- Fills the gap between a paint gun's manifold and the high-voltage generator behind it, round the insulated output that joins them.
- Datum: the output's axis at the manifold's rear face. The generator's flat face is parallel, 22 mm behind.
- The output is a 13.9 mm plastic sleeve, which alone must set the generator's height.
- An O-ring lies round the sleeve in a recess 18 mm across in the manifold; this piece must close it.
- Two M4 screws pass through from generator to manifold, at 8.5 mm each side and 11 mm above the axis.
- The generator has a ledge 10 mm below the axis; its top is 20 mm above, and it is 41 mm wide. The manifold is 46 mm wide.
- Load: clamping, and 21 N from the generator's mass under robot motion.
- Overspray and solvent; up to 98 kV inside the sleeve.

A solid acetal block, 22 mm thick, fills the gap and takes the clamping in plain compression. It is milled from plate: two flat faces, an outline and three holes.

The sleeve passes through a 14 mm hole, close enough to locate the block. The underside stops 9.7 mm below the axis, leaving 0.3 mm over the generator's ledge, so the block cannot lift the generator off the height that the sleeve sets. The front face still reaches past the 18 mm O-ring recess, by 0.7 mm at the bottom.

Screw holes are 4.5 mm, which gives the M4 screws play for the same reason. Between them and the sleeve's hole stands 4.7 mm of acetal.

The block is 40 mm wide, just inside the generator's 41, and its top is level with the generator's. The four long corners are bevelled.

The part in build123d (millimetres):

```python
"""Cascade bridge, between manifold and generator. The brief's datum, the output's axis at the manifold's rear face, lies at (0, -24, 208); +Y points back to the generator, Z up."""

import math
from collections import namedtuple
from build123d import *

FLANGE_L = 80
CASCADE_Y = 64
CASCADE_TOP = 228
BRIDGE_W, BRIDGE_Z, BRIDGE_GAP, BRIDGE_BACK, BRIDGE_BEVEL = 40, 198, 0.3, -2, 6
BRIDGE_SCREW_X = 8.5
BRIDGE_SCREW_Z = 219
HV_Z = 208
SLEEVE_D = 14
Turned = namedtuple("Turned", "outer inner", defaults=[()])  # points (diameter, z) or (diameter, z, chamfer), z rising
Bore = namedtuple("Bore", "at along d depth point tap pitch tapped lead reamed", defaults=[118, 0, 0, 0, 0, False])


def sin(angle):
    return math.sin(math.radians(angle))


def cos(angle):
    return math.cos(math.radians(angle))


def point_of(d, angle=118):
    """Height of a drill's point."""
    return d / 2 * cos(angle / 2) / sin(angle / 2)


def chamfered(piece):
    """Outer and inner line of a turned piece with their chamfers."""
    inner = list(piece.inner) or [(0, piece.outer[0][1]), (0, piece.outer[-1][1])]
    loop, lines = [*piece.outer, *inner[::-1]], ([], [])
    for k, corner in enumerate(loop):
        here, size = Vector(corner[0] / 2, corner[1]), corner[2] if len(corner) > 2 else 0
        sides = [Vector(p[0] / 2, p[1]) for p in (loop[k - 1], loop[(k + 1) % len(loop)])]
        for p in [here + (side - here).normalized() * size for side in sides] if size else [here]:
            lines[k >= len(piece.outer)].append((round(2 * p.X, 4), round(p.Y, 4)))
    return lines[0], lines[1][::-1]


def half_section(piece, plane=Plane.XY):
    outer, inner = chamfered(piece)
    corners = list(dict.fromkeys((d / 2, z) for d, z in outer + inner[::-1]))
    with BuildSketch(Plane(plane.origin, plane.x_dir, -plane.y_dir)) as section:
        Polygon(*corners, align=None)
    return section.sketch


def turn(piece, plane=Plane.XY, mode=Mode.ADD):
    revolve(half_section(piece, plane), Axis(plane.origin, plane.z_dir), mode=mode)


def drill(bores):
    for b in bores:
        mouth = [(b.tap, -b.lead), (b.tap, b.tapped), (b.d, b.tapped)] if b.tap else [(b.d, -b.lead)]
        hole = Turned([*mouth, (b.d, b.depth)], [(0, -b.lead), (0, b.depth + point_of(b.d, b.point))])
        turn(hole, Plane(b.at, z_dir=b.along), Mode.SUBTRACT)


BACK = (0, 1, 0)
BRIDGE_FRONT, BRIDGE_UNDER = FLANGE_L / 2 - CASCADE_Y, BRIDGE_Z + BRIDGE_GAP
BRIDGE_OUTLINE = [(BRIDGE_W / 2 - BRIDGE_BEVEL, BRIDGE_UNDER), (BRIDGE_W / 2, BRIDGE_UNDER + BRIDGE_BEVEL), (BRIDGE_W / 2, CASCADE_TOP - BRIDGE_BEVEL * 1.5), (BRIDGE_W / 2 - BRIDGE_BEVEL, CASCADE_TOP)]
BRIDGE_OUTLINE += [(-x, z) for x, z in BRIDGE_OUTLINE[::-1]]
BRIDGE_HOLES = [
    Bore((0, BRIDGE_FRONT, HV_Z), BACK, SLEEVE_D, BRIDGE_BACK - BRIDGE_FRONT + 0.5, 180),
    *[Bore((x, BRIDGE_FRONT, BRIDGE_SCREW_Z), BACK, 4.5, BRIDGE_BACK - BRIDGE_FRONT + 0.5) for x in (-BRIDGE_SCREW_X, BRIDGE_SCREW_X)],
]

with BuildPart() as bridge:
    with BuildSketch(Plane.XZ.offset(-BRIDGE_BACK)):
        Polygon(*BRIDGE_OUTLINE, align=None)
    extrude(amount=BRIDGE_BACK - BRIDGE_FRONT)
    drill(BRIDGE_HOLES)

result = bridge.part
```
